Annual need 1,200: a cover for a cast aluminium electronics box that rides on a robot's column.

The rim is 170 × 196 mm with corners rounded by 10 mm. Four M4 threads lie at (±76, ±89) mm from the centre, and there are no others. A foam seal runs round the rim. It is 3 mm thick when free and is held at 2 mm by a spacer at each screw, 7 mm across. Squeezed like that, the foam pushes up with 0.6 N per mm of its length.

The box has to meet IP65 under a hose, so the cover may lift by no more than a quarter of the foam's squeeze between screws. Fitters will take it off and put it back with hand tools.

With only four screws, stiffness decides the thickness. The squeeze is 1 mm, so the lid may lift 0.25 mm. The worst side spans 178 mm. Treating half the lid, 85 mm wide, as a beam under 0.6 N/mm gives 0.15 mm for a sheet of 4.76 mm. A 3.18 mm sheet would lift by 0.5 mm and fail.

A flat plate therefore does it, with no ribs or folded edge. 5052-H32 aluminium resists washdown and weighs a third of steel; the plate comes to about 0.4 kg.

The outline repeats the box's rim, corners included, so nothing overhangs to be caught. The four holes are 4.5 mm, which lets the M4 screws find their threads without forcing the spacers. The laser cuts everything from flat sheet; the edges are then tumbled and the lid is powder coated.

The model, in CadQuery:

```python
"""Converter lid."""

import cadquery as cq


def grid(length, width):
    return tuple((x * length / 2, y * width / 2) for x, y in ((1, 1), (-1, 1), (-1, -1), (1, -1)))


CLEAR = {3: 3.4, 4: 4.5, 5: 5.5, 6: 6.6, 8: 9, 10: 11, 12: 13.5, 16: 17.5}
RDC_LENGTH = 170
RDC_WIDTH = 196
RDC_LID_SCREWS, RDC_CORNER, LID_SHEET = grid(152, 178), 10, 4.76

result = (
    cq.Workplane("XY")
    .box(RDC_LENGTH, RDC_WIDTH, LID_SHEET, centered=(True, True, False))
    .edges("|Z")
    .fillet(RDC_CORNER)
    .faces(">Z")
    .workplane(origin=(0, 0, LID_SHEET))
    .pushPoints(RDC_LID_SCREWS)
    .hole(CLEAR[4])
)
```
